Six power transistors sit in a row under a robot joint's drive board. Their heat has to reach an aluminium plate below, which leads it on to the joint's housing.

- Plate to board: 15 mm. The transistors hang down about 0.8 mm.
- A soft pad, 44 × 12.7 × 1.5 mm and 5 W/mK, lies against the transistors and insulates them.
- The plate is 3 mm thick, with two 3.4 mm holes 32 mm apart under the row. M3x8 screws come from below.
- An encoder board on one side and motor leads on the other leave a strip 18 mm wide.
- The joint is closed and has no fan.
- Three for each arm, 3,000 a year.

The gap asks for a solid bridge: 15 mm less 0.8 for the transistors and 1.5 for the pad leaves 12.7 mm. That is a stock size of square bar, so the block is a 44 mm length sawn from 12.7 mm 6061-T6, and its footprint matches the pad.

A pad 1.5 mm thick would get no squeeze: it would just fill what is left, and a block or transistor 0.1 mm short, or posts 0.1 mm long, would leave air in the heat's way. The pad's designer is therefore asked for one 2 mm thick, which the same gap squeezes by a quarter, to 1.5 mm. The block keeps its stock height.

The block's thermal resistance is 0.0127 / (167 × 0.00056) = 0.14 K/W. The pad's, squeezed to 1.5 mm, is at least 0.0015 / (5 × 0.00056) = 0.54 K/W. That counts its whole face; heat enters only under the six transistors, so the true figure is higher. The pad dominates, so copper would add weight and cost for almost no gain.

Two M3 threads, 32 mm apart and 6.5 mm deep, take the screws from below, which enter by 5 mm. They pull the block flat onto the plate and leave its upper face whole for the pad. There are no other features.

CAD program (CadQuery, mm):

```python
"""Heat block. Leads the power transistors' heat from a soft pad into the support plate, and so through the brass posts to the housing."""

import cadquery as cq

PITCH = {2: 0.4, 2.5: 0.45, 3: 0.5, 4: 0.7, 5: 0.8, 6: 1, 8: 1.25}
HEAT_BLOCK = (44, 12.7, 12.7)
HEAT_SCREWS = 32


def tapped(body, at, m, depth):
    """Cuts blind tapped holes upwards from the bottom face, each with its tap drill's deeper core."""
    core = m - PITCH[m]
    return (
        body
        .pushPoints(at).circle(m / 2).cutBlind(depth)
        .pushPoints(at).circle(core / 2).cutBlind(depth + 2 * PITCH[m])
    )


block = cq.Workplane("XY").box(*HEAT_BLOCK, centered=(True, True, False))

# support plate screws
block = tapped(block, [(HEAT_SCREWS / 2, 0), (-HEAT_SCREWS / 2, 0)], 3, 6.5)

result = block
```
